We need a can opener that folds into a pocket knife. It should hook under a can's rim and cut the lid as the handle is rocked, bite by bite.

Take the pivot as datum, a 2.5 mm pin, with x along the tool. Folded, a spring face lies at y = 3.8 from x = -3 to 6.7. Swung through 180°, the tool finds the same face at y = -3.8, and the spring's end at x = 3 is its stop, from y = -3.8 outward. The spring gives way by up to 0.8 mm.

Between the liners there is 1.84 mm; leave about 0.04 mm of play. When folded, the liners' edge is at y = -6.9, and a fingernail must find a hold beyond it. Keep within 37 mm of the pivot, since another tool shares the slot.

Load: 1.2 N m against the stop. Food and water get on it. Yearly number: 50,000.

The cutting edge sits ahead of a notch, and a lip on the pivot side of the notch catches under the rim as the fulcrum.

Material is 420 stainless, blanked, hardened and ground to 1.80 mm. The edge is 12.7 mm long and ground from one face only, at 25°, which takes a single pass of the wheel. The lip is 4 mm long, and 3.5 mm is open between it and the edge for the rim to enter. Rounded corners leave nearly 4 mm of metal behind the notch, where the tool is bent most.

On the tang, flats at 3.8 mm hold it shut and open, and a 4.6 mm round lifts the spring by its 0.8 mm. The shoulder at x = 3 is the stop: 1,200 / 4.65 = 258 N. The wall of the milled nail nick is at y = -8.1, 1.2 mm outside the liners.

CAD program (FreeCAD, mm):

```python
"""Can opener."""

import math
import FreeCAD as App
import Part
from FreeCAD import Vector

thick_spring_t = 1.84
side_play = 0.04  # tools are ground this much thinner than their springs, and run oiled
opener_t = thick_spring_t - side_play
pin_d = 2.5
pin_play = 0.1
hole_d = pin_d + pin_play
tang_r, tang_flat, cam_corner = 4.6, 3.8, 0.4
shoulder_x = 3
kick_x = 6
nick_slope, nick_cutter_w = 19, 2
opener_edge, opener_bevel = [(34.6, -3.2), (22, -1.5)], 25
opener_nick = ((21, -8.1), -6, 50, 0.55)


def outline(corners):
    """A closed outline with straight sides and rounded corners, each (x, y, radius); it starts at a sharp corner."""
    first = Vector(*corners[0])
    last = first
    edges = []
    for i in range(1, len(corners)):
        x, y, *r = corners[i]
        corner = Vector(x, y, 0)
        if not r:
            edges.append(Part.LineSegment(last, corner).toShape())
            last = corner
            continue
        radius = r[0]
        back = (Vector(*corners[i - 1][:2]) - corner).normalize()
        ahead = (Vector(*corners[(i + 1) % len(corners)][:2]) - corner).normalize()
        half = back.getAngle(ahead) / 2
        start = corner + back * (radius / math.tan(half))
        middle = corner + (back + ahead).normalize() * (radius / math.sin(half) - radius)
        end = corner + ahead * (radius / math.tan(half))
        edges.append(Part.LineSegment(last, start).toShape())
        edges.append(Part.Arc(start, middle, end).toShape())
        last = end
    edges.append(Part.LineSegment(last, first).toShape())
    return Part.Face(Part.Wire(edges))


def nail_nick(nick, z):
    """The cutter of a nail nick in the face at z; its axis leans toward the tool's back."""
    at, angle, d, depth = nick
    turn = App.Rotation(Vector(0, 0, 1), angle) * App.Rotation(Vector(1, 0, 0), 90 + nick_slope)
    cutter = Part.makeCylinder(d / 2, nick_cutter_w, Vector(0, d / 2 - depth, -nick_cutter_w))
    cutter.Placement = App.Placement(Vector(*at, z), turn)
    return cutter


def bevel(a, b, z, angle):
    """What the wheel takes off left of the edge from a to b, rising from z."""
    way, slope = b - a, math.tan(math.radians(angle))
    top = opener_t - z + 0.05
    left = Vector(-way.y, way.x, 0).normalize()
    profile = [(-0.5, -0.5 * slope), (top / slope, top), (-0.5, top)]
    points = [a + left * u + Vector(0, 0, z + v) for u, v in profile]
    return Part.Face(Part.makePolygon(points + points[:1])).extrude(way)


def run_out(a, b, before=0.0, after=0.0):
    """The edge from a to b, drawn on past its ends."""
    a, b = Vector(*a), Vector(*b)
    way = (b - a).normalize()
    return a - way * before, b + way * after


# the kick, a flat for closed, the round end, and a flat up to the shoulder for open
tang = [
    (kick_x, tang_flat),
    (kick_x / 2, tang_flat - 0.3, 5),
    (0, tang_flat),
    (-2 * tang_r, tang_flat),
    (-2 * tang_r, -tang_flat),
    (shoulder_x, -tang_flat, 0.3),
]
blade = [(shoulder_x, -5.5, 0.6), (25.5, -10.8, 14), (32, -7.1, 5), opener_edge[0], (*opener_edge[1], 0.4)]
hook = [(21, -5, 1.5), (14, -4.6, 2.5), (14.5, 1.2, 1.5), (18.5, 0.8, 0.6), (18, 3.2, 1.2)]  # catches under the can's rim

# the tang's end is cut to a cam of radius tang_r about the pin, with eased corners
waste = Part.makeBox(3 * tang_r, 3 * tang_r, opener_t, Vector(-3 * tang_r, -1.5 * tang_r, 0))
waste = waste.cut(Part.makeCylinder(tang_r, opener_t))

opener = outline(tang + blade + hook).extrude(Vector(0, 0, opener_t)).cut(waste)
cam_edges = [
    e for e in opener.Edges
    if e.BoundBox.ZLength > opener_t / 2 and e.BoundBox.XMax < -tang_r / 2
]
opener = opener.Solids[0].makeFillet(cam_corner, cam_edges)
opener = opener.cut(Part.makeCylinder(hole_d / 2, opener_t))
opener = opener.cut(bevel(*run_out(*opener_edge, 1, 1.5), 0.05, opener_bevel))
result = opener.cut(nail_nick(opener_nick, opener_t))

Part.show(result)
```
